Carries a tubular electrode on a feedthrough pin inside an RF plasma chamber, and keeps the plasma off the pin's insulator.

- Datum: the pin's collar, z = 0, with z toward the chamber's outlet.
- Pin: M4 stud, 8 mm collar, end at z = 17, threaded from z = 5.5. A 3.2 mm nut and a disc spring 0.45 mm high when fitted clamp the hub; the nut takes 0.5 Nm at most.
- Insulator: 10 mm across, from z = -2 down to an earthed flange floor at z = -10.5. Round it the floor has a weld-relief groove, 13.5 mm inside, 18 mm outside and 2 mm deep.
- Electrode: 24 mm inside, starts at z = 0, held by two opposite M3 screws at z = 3.5. It has a narrow open seam, 90° from the screws. At 20 W it has 270 V peak when lit and 810 V at most before.
- Chamber bore 37 mm. Air at 0.4 to 2 mbar when lit; 1e-6 mbar when idle, with no trapped gas.
- Up to about 150 °C.
- 300 a year.

Bare 6061 conducts heat and RF well, is light on the pin and turns quickly from bar. It needs two chuckings and three cross holes.

The body is 23.8 mm across, 0.1 mm a side inside the electrode, and 11 mm long. With spring and nut the stack is 14.65 mm, so 2.35 mm of stud stands out.

A skirt runs back 9.5 mm over the insulator, with a 13 mm bore that clears the ceramic by 1.5 mm. It ends 1 mm from the flange floor (`DARK_GAP`). At 2 mbar that is 0.2 mbar·cm. Air breaks down most easily at about 0.75, but 810 V can strike it from about 0.33 up. A skirt 1 mm shorter would leave 0.4 mbar·cm at the floor and 4 mm, or 0.8 mbar·cm, over the floor's groove, and could glow at both. The longer skirt alone still leaves 3 mm to the groove's bottom, or 0.6 mbar·cm, so the flange's designer is asked for a stainless ring tacked to the floor over the groove, 14 mm inside, 22 mm outside and 0.3 mm thick. The skirt's end then has 1 mm at most in front of it, or 0.2 mbar·cm, and the 0.25 mm slit inside the ring vents the groove. Without the ring, the hub can still glow at the groove.

The nut and collar close the 4.3 mm bore at both ends. The M3 threads open into it, and a 1.5 mm vent at z = 7.5 leads out under the electrode's seam, so neither bore nor threads trap gas. The outer rims have 0.3 mm chamfers.

CAD program (FreeCAD, mm):

```python
"""Electrode hub. It seats on the pin's collar at z = 0; its skirt shades the ceramic and ends DARK_GAP short of the flange's floor."""

import FreeCAD as App
import Part
from FreeCAD import Vector

M3 = 3
M4_CLEAR = 4.3
KF_RECESS = 2.5
PIN_COLLAR_T = 2
CERAMIC_IN = 6
HUB_SEAT, DARK_GAP = CERAMIC_IN + PIN_COLLAR_T, 1  # a gap too narrow to glow at 2 mbar
HUB_D, HUB_L, SKIRT_BORE, GAS_VENT = 23.8, 11, 13, 1.5
SKIRT_L = HUB_SEAT + KF_RECESS - DARK_GAP
HUB_VENT, HUB_SCREWS = (0, 7.5), [(90, 3.5), (270, 3.5)]  # angle and height
EDGE = 0.3


def radial(angle, z, r):
    """A place on a cylinder about Z that looks outward."""
    turn = App.Placement(Vector(0, 0, 0), App.Rotation(Vector(0, 0, 1), angle))
    return turn * App.Placement(Vector(r, 0, z), App.Rotation(Vector(0, 1, 0), 90))


bottom = Vector(0, 0, -SKIRT_L)
hub = Part.makeCylinder(HUB_D / 2, SKIRT_L + HUB_L, bottom)
hub = hub.makeChamfer(EDGE, [e for e in hub.Edges if isinstance(e.Curve, Part.Circle)])
hub = hub.cut(Part.makeCylinder(SKIRT_BORE / 2, SKIRT_L, bottom))
hub = hub.cut(Part.makeCylinder(M4_CLEAR / 2, SKIRT_L + HUB_L, bottom))
for at in HUB_SCREWS:  # tapped into the vented bore, so that no gas is trapped
    screw = Part.makeCylinder(M3 / 2, HUB_D)
    hub = hub.cut(screw.transformed(radial(*at, 0).toMatrix()))
vent = Part.makeCylinder(GAS_VENT / 2, HUB_D)
hub = hub.cut(vent.transformed(radial(*HUB_VENT, 0).toMatrix()))

result = hub
Part.show(result)
```
